Cables pass through three windows in a 12 mm thick milled aluminium bulkhead in a drone, and vibration will saw them on its edges. Please design the protection.

With y across from the centreline and z up from the belly, the middle window spans y -16 to 16 and z 13 to 46. Each side window has corners at y/z 28/22, 48/22, 48/39, 38/39, 38/46 and 28/46, mirrored left and right. All corners have 3.2 mm radii.

Up to five leads of 1.6 to 3.2 mm pass each side window, and they are pulled through with their plugs, so keep the openings as large as you can. The face toward the nose is free for at least 3 mm round the windows and between them. There is no load beyond the cables' own weight. It is damp inside. We need 100 a year.

The three windows sit close together, so I make one liner for all of them: one piece to handle, and none to lose inside the frame. Printed PA12 is smooth enough for cable jackets, doesn't corrode, and needs no tool at 100 a year.

Each window gets a sleeve with 0.15 mm of play and a wall of 0.95 mm. That leaves the middle opening 29.8 by 30.8 mm. The sleeves stand 0.5 mm or more proud of both faces, so a lead that bends sharply still meets nylon and not the metal edge. A lead that bends over a square mouth would still chafe there, so the inner edge of each opening is rounded by 0.5 mm at both ends. That leaves 0.45 mm of the wall flat at the sleeves' free ends.

On the nose side a 1 mm flange laps 1.2 mm over each window's edge. It stops the liner from passing through and gives a face for adhesive. A 9 mm high strip in the same plane ties the three sleeves together. The inner corners are rounded to about 2 mm.

The model, in CadQuery:

```python
"""Front grommet. One liner for all windows of a cross member, which keeps the cables off their edges."""

import cadquery as cq

BULKHEAD_T = 12
WINDOW_R = 3.2
MOUTH_R = 0.5  # rounds the edges that the leads bend over

half = BULKHEAD_T / 2
reach, low = 28, 22  # inner lower corner of the side windows


def windows(grow, r, start, end, step_r=None):
    """The three windows, grown by that much, with rounded corners, from start to end along x."""
    s = step_r or r  # the short step of the side windows may need a smaller radius
    plane = cq.Workplane("YZ", origin=(start, 0, 0))
    middle = (
        plane.center(0, 29.5)
        .rect(32 + 2 * grow, 33 + 2 * grow)
        .extrude(end - start)
        .edges("|X")
        .fillet(r)
    )
    y0, y1, y2 = reach - grow, 38 + grow, 48 + grow
    z0, z1, z2 = low - grow, 39 + grow, 46 + grow
    right = (
        cq.Workplane("YZ", origin=(start, 0, 0))
        .moveTo(y0 + r, z0)
        .lineTo(y2 - r, z0)
        .tangentArcPoint((y2, z0 + r), relative=False)
        .lineTo(y2, z1 - r)
        .tangentArcPoint((y2 - r, z1), relative=False)
        .lineTo(y1 + s, z1)
        .tangentArcPoint((y1, z1 + s), relative=False)
        .lineTo(y1, z2 - s)
        .tangentArcPoint((y1 - s, z2), relative=False)
        .lineTo(y0 + r, z2)
        .tangentArcPoint((y0, z2 - r), relative=False)
        .lineTo(y0, z0 + r)
        .tangentArcPoint((y0 + r, z0), relative=False)
        .close()
        .extrude(end - start)
    )
    return middle.union(right).union(right.mirror("XZ"))


# the flange lies on the face toward the nose, and a strip joins its three parts
strip = cq.Workplane("XY").box(1, 2 * reach, 9).translate((-half - 0.5, 0, low + 7.5))
liner = (
    windows(-0.15, WINDOW_R, -half - 0.5, half + 0.5)
    .union(windows(1.2, WINDOW_R + 1, -half - 1, -half, step_r=0.999 * 7 / 2))
    .union(strip)
    .cut(windows(-1.1, WINDOW_R - 1, -half - 2, half + 2))
)

mouths = [
    edge
    for face in liner.faces("<X or >X").vals()
    for mouth in face.innerWires()
    for edge in mouth.Edges()
]
result = liner.newObject(mouths).fillet(MOUTH_R)
```
